This is the bottom of a quadcopter's body. Four arms, 6 mm thick, lie on it and are clamped by a second plate above them. Origin midway between the motors, x left, y aft, in mm.

- M3 screws pass up through it at x = ±10, y = -87.5 and -3; ±39, -80; ±33, 6.5; ±15.25, -57.75, -27.25 and -14.5. Posts stand on it at ±12.5, 75.5, also M3.
- The arms leave the body at about (±47, -81) and (±39, 12). Support them to there.
- A video transmitter, 31.5 x 37 mm, is centred at y = 39. Its M2 holes form a square of 20 to 29 mm, depending on make.
- Each motor lifts with 22 N at (±135, -99.5) and (±124.5, 99.5). A rear arm's inner end then pushes down with 60 N.
- Outdoors, -10 to 40 °C. Carbon-fibre sheet is not available.
- 12,000 a year.

The plate is one skin of a sandwich with the arms as its core, so it can be flat. It is drilled and routed from 3 mm phenolic laminate, which is half as heavy as aluminium.

With an equal plate above, the skins' middles lie 9 mm apart. The motors of one side bend the body by 22 x (135 + 124.5) = 5,700 N mm. That is 634 N in each skin, or about 2 MPa over the 100 mm between the arm roots, so 3 mm is ample while the screws stay tight.

Four rounded lobes carry the support out to where the arms leave. Between them the edge draws in to 39 mm, and the tail is 35 mm wide at most.

Sixteen 3.2 mm holes take the M3 screws. The transmitter gets four diagonal slots, 2.2 mm wide, whose ends fit the 20 and 29 mm squares, so any make between them bolts on.

The part in CadQuery (millimetres):

```python
"""Lower plate."""

import math
import cadquery as cq

LOWER_T = 3
M3_CLEAR, M2_CLEAR = 3.2, 2.2
FRONT_POST = (10, -87.5)
REAR_POST = (10, -3)
TAIL_POST = (12.5, 75.5)
STACK_Y, STACK_PITCH = -42.5, 30.5  # 30.5 x 30.5 flight stack
FRONT_STACK, REAR_STACK = [(STACK_PITCH / 2, STACK_Y + s * STACK_PITCH / 2) for s in (-1, 1)]
FRONT_BOLT, REAR_BOLT, ROOT_BOLT = (39, -80), (33, 6.5), (STACK_PITCH / 2, -14.5)
NUTS = [FRONT_BOLT, FRONT_STACK, REAR_STACK, ROOT_BOLT, REAR_BOLT]
LOBES = [(42, -89, 5), (47.5, -82, 5), (43.5, -73.5, 5), (19.5, -68.5, 12), (19.5, -19, 10), (42, 4.5, 5), (40, 12.5, 5), (32, 14, 5)]
LOWER_EDGE = [(4, -87.5, 3), (6, -93.5, 4), (14, -93.5, 4), (21, -85, 6), *LOBES, (17.5, 1.5, 2), (17.5, 26, 2), (15.5, 29, 2), (15.5, 48.5, 2),
              (17.5, 51.5, 2), (17.5, 62, 10), (16.6, 79.5, 4)]
VTX_Y = 39
VTX_SLOTS = (20, 29)


def both(points):
    """Each place on the left, then its twin on the right."""
    return [(s * x, y) for x, y in points for s in (1, -1)]


def whole(half):
    """A symmetric outline from the corners of its left half."""
    return [*half, *((-x, y, r) for x, y, r in reversed(half) if x)]


def outline(corners):
    """A sketch from corners (x, y, radius)."""
    points = [(x, y) for x, y, _ in corners]
    sketch = cq.Sketch().polygon([*points, points[0]])
    for x, y, r in corners:
        sketch.reset().vertices(cq.selectors.NearestToPointSelector((x, y, 0))).fillet(r)
    return sketch.reset()


near, far = VTX_SLOTS
holes = (
    cq.Workplane("XY")
    .pushPoints(both([FRONT_POST, REAR_POST, TAIL_POST, *NUTS]))
    .circle(M3_CLEAR / 2)
    .extrude(LOWER_T)
)
slots = (
    cq.Workplane("XY")
    .center(0, VTX_Y)
    .polarArray((near + far) / 2 / math.sqrt(2), 45, 360, 4)
    .slot2D((far - near) / math.sqrt(2) + M2_CLEAR, M2_CLEAR)
    .extrude(LOWER_T)
)

result = (
    cq.Workplane("XY")
    .placeSketch(outline(whole(LOWER_EDGE)))
    .extrude(LOWER_T)
    .cut(holes)
    .cut(slots)
)
```
